A toy rover looks out through a make-believe stereo camera, two tubes side by side, which a child turns by hand on a small turntable. It needs no optics.

- Turntable: an acetal disc, 15 mm across, with a 4.2 mm hole through its middle, 4.6 mm long from the face. Behind the hole is open room for about 2 mm.
- Motion: endless turning about the hole's axis. It must stay where it is pointed, and not pull off in play.
- Stowed, the turning axis lies level and the tubes stand upright. A closed panel is then 7.5 mm below the axis.
- As light as practical, since it rides at the top of a mast.
- Push-fit by hand, no tools. Children aged four and over. 100,000 a year.

Endless turning in a plain hole suggests a split peg moulded on the camera's back, so the whole camera is one ABS injection moulding.

The peg is 4.2 mm across and ends in two prongs, each 1 mm thick. Barbs of 0.35 mm catch 0.1 mm behind the hole's far end. Going in, the prongs strain by 1.5 × 1 × 0.35 / 4.85² = 2.2 %, which ABS stands. Lands on the prongs press 0.15 mm into the hole, and their friction keeps the camera pointed.

The tubes are 7.7 mm across, 10.8 mm apart and 14.6 mm long. Half of that is 7.3 mm, so they stow 0.2 mm above the panel. Each is bored 4.8 mm wide from both ends, flared to 5.4 mm at the rim and narrowing to 4.6 mm at a 1.4 mm web. That looks like a lens, saves weight and avoids sink marks. A bridge with an opening through it joins them to a 13 mm base, which turns on the disc.

The mould draws along the tubes, so bores, opening and slit need no slides.

CAD program (FreeCAD, mm):

```python
"""Camera."""

import FreeCAD as App
import Part
from FreeCAD import Vector
from math import radians, tan

draft = 0.6
barb = 0.35
barb_length = 1.3
barb_rake = 0.1
stiff_preload = 0.15
head_prong = 1
pan_peg = 4.2
pan_length = 4.7
barrel_d, barrel_bore, barrel_length, barrel_x, barrel_y = 7.7, 5, 14.6, 5.4, -8
SIDES = (1, -1)


def outline(points):
    return Part.Face(Part.makePolygon([*points, points[0]]))


def both_ends(points):
    """An outline from its upper half."""
    return [*points, *((u, -v) for u, v in reversed(points) if v)]


def lean(depth, taper=draft):
    """How far a drafted wall leans over that depth."""
    return depth * tan(radians(taper))


def pad(u, v, length, taper=draft):
    """Extrudes a rectangle in x and y from z = 0 to both sides; its sides lean in toward the ends."""
    inset = lean(length, taper)
    prisms = []
    for s in SIDES:
        low, high = sorted(-s * y for y in v)
        prism = Part.makeWedge(
            u[0], 0, low, low + inset, u[0] + inset,
            u[1], length, high, high - inset, u[1] - inset,
        )
        prisms.append(prism.rotated(Vector(0, 0, 0), Vector(1, 0, 0), s * 90))
    return prisms[0].fuse(prisms[1])


def turn(profile, axis, at=(0, 0)):
    """Revolves (radius, position) points about a line along an axis."""
    if axis == "y":
        origin, way, seam = Vector(at[0], 0, at[1]), Vector(0, 1, 0), Vector(1, 0, 4)
    else:
        origin, way, seam = Vector(at[0], at[1], 0), Vector(0, 0, 1), Vector(4, 1, 0)
    seam.normalize()
    face = outline([origin + seam * radius + way * position for radius, position in profile])
    return face.revolve(origin, way, 360)


half, r, bore = barrel_length / 2, barrel_d / 2, barrel_bore / 2

# the disc's cone runs on below y = -2, where the drafted slab trims it
camera = turn([(0, 0), (6.5, 0), (6.5, -1.4), (5.5, -2.6), (0, -2.6)], "y")
camera = camera.common(pad((-8, 8), (-2, -0.05), 7))
camera = camera.fuse(pad((-3.6, 3.6), (barrel_y, -1.5), 5))
camera = camera.fuse(pad((-3, 3), (barrel_y - 0.8, barrel_y + 1.2), half - 1.2))
bead = both_ends([(barrel_y, 1), (barrel_y - 1, 1), (barrel_y - 1, 0.5), (barrel_y - 1.4, 0.4)])
camera = camera.fuse(outline([Vector(-3, y, z) for y, z in bead]).extrude(Vector(6, 0, 0)))  # stepped bead across the bridge
camera = camera.cut(pad((-1.5, 1.5), (barrel_y + 1.4, -2.1), 6, -draft))
for s in SIDES:
    at = (s * barrel_x, barrel_y)
    camera = camera.fuse(turn(both_ends([(0, half), (r - 0.6, half), (r - lean(7), half - 0.5), (r, 0)]), "z", at))
    for end in SIDES:  # open barrels
        camera = camera.cut(turn([(0, end * 0.7), (bore - 0.2, end * 0.7), (bore - 0.1, end * (half - 0.4)), (bore + 0.2, end * half), (0, end * half)], "z", at))

# A peg slit along z into two prongs, each with a barb behind the seat and a land that presses on the bore.
# Barb and land are the bore's own circle moved outward, so a prong gives no further than they stand out.
start, seat = -0.1, pan_length
peg_r = pan_peg / 2
tip = seat + barb_length
peg = turn([(0, start), (peg_r - 0.05, start), (peg_r - 0.05, seat + 0.3), (0, seat + 0.3)], "y")
head = [(0, seat), (peg_r - barb, seat), (peg_r, seat + barb_rake), (peg_r, seat + 0.35), (peg_r - barb - 0.2, tip), (0, tip)]
land = [(0, seat - 1.3), (peg_r - 0.3, seat - 1.3), (peg_r, seat - 0.7), (peg_r, seat + 0.2), (0, seat + 0.2)]
for s in SIDES:
    peg = peg.fuse(turn(head, "y", (s * barb, 0)))
    peg = peg.fuse(turn(land, "y", (s * stiff_preload, 0)))
camera = camera.fuse(peg)

slit = peg_r - head_prong
slot = Part.makeBox(2 * slit, tip + 1 - (start + 0.05), 2 * pan_peg, Vector(-slit, start + 0.05, -pan_peg))
slot = slot.makeFillet(0.4, [e for e in slot.Edges if e.BoundBox.ZLength > pan_peg])
camera = camera.cut(slot)

result = camera.removeSplitter()
Part.show(result)
```
